The pivot between a model car's steering fork and the tab of a servo post. An M2 screw with a nut passes through it and keeps the joint together.

- Tab: stainless steel, 3.4 mm thick, hole reamed to 3.00 mm. The pivot turns in it with as little play as possible.
- Fork: glass-filled nylon, 8.0 mm over two cheeks with a 3.6 mm slot between them, holes 2.97 mm. The pivot stays fixed here.
- Screw: M2 × 10, nut 1.6 mm high. Tightening it must not stiffen the hinge.
- Steering torque of 0.235 N·m crosses the joint as a pair of 41 N forces at the cheeks, 5.8 mm apart.
- Constant small swings in dry dust; fitted by the owner.
- 2,000 a year.

Play in the tab becomes play in the steering, so the outside diameter matters most. At 2.99 mm the sleeve has 0.01 mm of clearance in the tab and is 0.02 mm tight in the nylon. Over the tab's 3.4 mm that clearance still allows about 0.34° in all.

Small swings in dust would wear soft metal, so it is stainless 420: turned and drilled from bar, hardened, then ground centreless to size.

The length is 8.2 mm, 0.2 mm more than the fork's width. The screw head and nut therefore clamp the sleeve's ends and can't pinch the cheeks.

The 2.1 mm bore clears the screw and leaves a wall of 0.445 mm. Bending at the tab's face is 41 × 1.2 = 49 N·mm, about 25 MPa. Chamfers of 0.2 mm at both ends help it into the fork from either side.

The part in build123d (millimetres):

```python
"""Hinge sleeve."""

from build123d import *

HINGE_D = 3.0
FORK_PLAY = 0.2  # the moulded cheeks swing clear of the tab's flats, and the sleeve carries the steering torque
FORK_W = 8.0
SLEEVE_D = HINGE_D - 0.01
SLEEVE_BORE = 2.1
SLEEVE_L, SLEEVE_CHAMFER = FORK_W + FORK_PLAY, 0.2  # longer than the fork is wide, so that the nut can't pinch it
UP = (Align.CENTER, Align.CENTER, Align.MIN)

with BuildPart() as sleeve:
    Cylinder(SLEEVE_D / 2, SLEEVE_L, align=UP)
    chamfer(sleeve.edges().filter_by(GeomType.CIRCLE), SLEEVE_CHAMFER)
    Cylinder(SLEEVE_BORE / 2, SLEEVE_L, align=UP, mode=Mode.SUBTRACT)

result = sleeve.part
```
